We need a cover for the arm end of a robot hand's wrist. It hides a small bus switch that a technician sets once, so it must come off without damage and go back on.

It lies on an aluminium flange whose flat end is 37.6 mm across. Its outer face is the hand's end face, 0.8 mm from the flange. Measured from the centre, a terminal of 15 x 7 mm stays open for the arm's plug, long side along x. The switch lies beside it, between y = -4 and -10. Four countersunk M3 screws sit on a 24 mm circle at 45 degrees to x, with heads 6.7 mm across, 0.4 mm below the flange's end. They should stay reachable with a key. There is no load once the hand is in its socket. Quantity: 1,500 a year.

Everything here is a flat outline in a 0.8 mm space, so I cut it by laser from ABS sheet. A mould would buy nothing, as the part has no ribs or clips. Double-sided tape holds it: it peels off for the switch, and takes no room for screws. The tape needs its share of the space, so the sheet is 0.5 mm thick: with tape of 0.2 mm that is 0.7 mm, just below the hand's end face. A sheet of 0.8 mm would fill the space by itself, and stand 0.2 mm proud on its tape.

The disc is 37.6 mm across, flush with the flange's end. The window is 16 x 7.4 mm with 1.6 mm corners. That leaves 0.5 mm at each end of the terminal and 0.2 mm along its sides, and still covers the switch. But the window's corners are too round: a square corner of the terminal lies 1.78 mm from the centre of the 1.6 mm arc, so the cover overlaps it by 0.18 mm. Before the cover is cut, the 1.6 in the window's `RectangleRounded` must come down to 0.5, which clears that corner by 0.2 mm.

Over each screw there is a 5.8 mm hole. A hex key passes it, so the screws can be tightened with the cover in place.  The narrowest web, between a hole and the window's corner, is 2.2 mm, or 2.0 mm with the corners of 0.5 mm, enough for a part that is peeled off by hand.

The model, in build123d:

```python
"""Wrist cover."""

from build123d import *

SPIGOT_D = 38
WRIST_COVER_T = 0.5  # leaves room for 0.2 of tape in the space of 0.8
WRIST_SCREW_R, WRIST_ANGLES = 12, (45, 135, 225, 315)
WRIST_WINDOW = (16, 7.4)

with BuildPart() as cover:
    with BuildSketch():
        Circle(SPIGOT_D / 2 - 0.2)
        RectangleRounded(*WRIST_WINDOW, 1.6, mode=Mode.SUBTRACT)
        with PolarLocations(WRIST_SCREW_R, 4, WRIST_ANGLES[0]):
            Circle(2.9, mode=Mode.SUBTRACT)
    extrude(amount=WRIST_COVER_T)

result = cover.part
```
